- The tall antenna on a toy robot's roof, and its highest point. Purely ornamental.
- Stands on a single stud, 4.84 mm across and 1.7 mm high. Datum: the surface round that stud.
- The tip may be up to 110 mm above the datum.
- A second aerial stands 8 mm away, up to 4.6 mm across.
- Children lean over it, so the end must be blunt.
- A fingertip pushing sideways with 0.5 N at the top must not break it.
- Gold appearance.
- Used indoors; 30,000 a year.

A slender antenna should bend before it breaks, and must not end in a point. I choose a total height of 75.4 mm, with a 3 mm ball on top.

The foot is 6.8 mm across, with a socket of 4.8 mm, 2.0 mm deep. It leaves 2.3 mm to the neighbouring aerial. Above it the stem is 3.6 mm thick up to 13.5 mm, then thins to 2.2 mm and tapers to 1.8 under the ball.

The weakest place is the start of the thin part, at 14 mm. There 0.5 N at 60 mm gives 30 N mm over 1.05 mm³, or 29 MPa. ABS survives that, but 1 N would bend it for good.

The mould parts along the axis, and a slide forms the socket. Metallising gives the gold.

The model, in CadQuery:

```python
"""Mast gold."""

import cadquery as cq

PITCH = 8
STUD_HOLE = 4.8
PLATE = 3.2
SOCKET = 2.0
ROOF_Z = 232
MAST_Z = ROOF_Z + PITCH / 2 + 3 * PLATE
HEIGHT = 321


def turned(profile):
    """A body of revolution about Z, from (radius, z) corners."""
    return cq.Workplane("XZ").polyline(profile).close().revolve(360, (0, 0, 0), (0, 1, 0))


top = HEIGHT - MAST_Z - 1.5
part = turned([(0, 0), (3.4, 0), (3.4, 3.4), (1.8, 4), (1.8, 13.5), (1.1, 14), (0.9, top), (0, top)])
part = part.union(cq.Workplane("XY", origin=(0, 0, top)).sphere(1.5))
part = part.cut(cq.Workplane("XY").circle(STUD_HOLE / 2).extrude(SOCKET))

result = part
```
